Steel clamps squeeze the yokes of a transformer core from both sides. A liner under each clamp must insulate it from the core, which may be earthed at one place only.

- Datum: the middle of the yoke's inner edge. The yoke's face is 400 mm long and 70 mm high.
- Its sheets are stacked with shifted joints, so steel can stand 5 mm past the face at both ends and along the outer edge.
- The clamp is 530 mm long and covers heights from 5 to 75 mm. Its long edges are rounded to a radius of 8 mm.
- Clamp bolts, M10, pass 220 mm to either side of the datum.
- Two bolts press each clamp on with 3 kN apiece.
- Voltage round any loop through core and clamp: 3.75 V at most.
- The liner goes through a varnish bake, then stays in resin at up to 155 °C.
- 1200 a year, four per transformer.

If the core touched a clamp as well as its earth strap, stray flux could drive current round the loop. The liner prevents that contact.

Voltage is no difficulty at 3.75 V. Heat and pressure choose the material: aramid board stands 155 °C for years. The clamp's flat part is 54 mm high, so the pressure is only 6000 / (400 x 54) = 0.28 MPa. The board is 1 mm thick.

The outline is a plain rectangle, 420 x 75 mm. The shifted sheets reach 205 mm from the middle, and the liner goes 5 mm further. It stops 5 mm short of the clamp bolts' shanks, so it needs no holes or notches. The height covers the 70 mm yoke and the 5 mm by which sheet corners stand past it.

A steel rule die cuts the board cleanly and costs little, which suits 1200 a year. All four places take the same piece.

The model, in FreeCAD:

```python
"""Yoke liner. The origin is the middle of its face on the yoke, 37.5 mm from the brief's datum toward the yoke's outer edge."""

import FreeCAD as App
import Part
from FreeCAD import Vector

LEG_W = 70
LEG_PITCH = 165
JOINT_LAP = 10
CORE_L = 2 * LEG_PITCH + LEG_W
LINER_T = 1
LINER_L = CORE_L + 2 * JOINT_LAP
LINER_H = LEG_W + JOINT_LAP / 2

result = Part.makeBox(LINER_L, LINER_H, LINER_T, Vector(-LINER_L / 2, -LINER_H / 2, 0))
Part.show(result)
```
